The column of a stair climber stands loose in a square socket and can be pulled out. When the loaded column leans back on a landing, it bears hard on the socket's rear wall, right at the mouth. This part keeps that wall from bulging.

- Socket: 45 mm square tube, 2 mm wall, outer corners of 4 mm radius, S355. Datum: its axis and its top edge.
- Load: 4 kN rearward, spread over the rear wall near the top edge.
- A cover plate lies 2 mm above the top edge.
- Switches hang down beside the socket: keep within 33 mm of the axis at the sides and 38 mm behind it.
- Side plates on the socket end 21 mm below the top edge.
- A wall is welded across the socket's front.
- Indoors, damp; 300 a year.

Thickening the whole socket would add steel where there is no load. A band round the mouth is enough, and since the front wall is in the way and the load goes rearward, the band can be a U.

I cut it by laser from 5 mm S355 and weld it round the socket, flush with the top edge. The bar behind is 12 mm deep. Taken as a simple beam over 45 mm, it sees 4,000 × 45 / 8 = 22.5 N m, or 22,500 / 120 = 188 MPa. The legs only pull, with 2 kN each, so about 8 mm of width gives 51 MPa.

Outside, the U reaches 30.5 mm to each side and 34.5 mm behind the axis, clear of the switches. Its inner corners follow the tube's 4 mm radius, with 0.3 mm of play in width so that it slides on from behind. The outer rear corners are rounded to 12 mm.

The part in FreeCAD (millimetres):

```python
"""Socket collar. x points rearward from the socket's axis; z = 0 is the underside, 5 mm below the socket's top edge."""

import FreeCAD as App
import Part
from FreeCAD import Vector


def rounded(shape, x, radius):
    """Round the upright edges of a block at x."""
    edges = [e for e in shape.Edges
             if abs(e.CenterOfMass.x - x) < 1e-3 and abs(e.CenterOfMass.z - THICK / 2) < 1e-3]
    return shape.makeFillet(radius, edges)


THICK = 5
SLIP = 0.3  # play in width over the socket
TUBE_R = 4
SLEEVE = 45
MOUTH_LEG, MOUTH_BAR = 8, 12  # a collar round the socket's mouth: its width at the sides and behind

half, wide, front = SLEEVE / 2, (SLEEVE + SLIP) / 2, TUBE_R - SLEEVE / 2

collar = Part.makeBox(half + MOUTH_BAR - front, 2 * (half + MOUTH_LEG), THICK,
                      Vector(front, -half - MOUTH_LEG, 0))
collar = rounded(collar, front, 2)
collar = rounded(collar, half + MOUTH_BAR, MOUTH_BAR)

# The opening runs out through the front, the top and the underside
opening = Part.makeBox(half - front + 1, 2 * wide, THICK + 2, Vector(front - 1, -wide, -1))
opening = rounded(opening, half, TUBE_R)

result = collar.cut(opening)
Part.show(result)
```
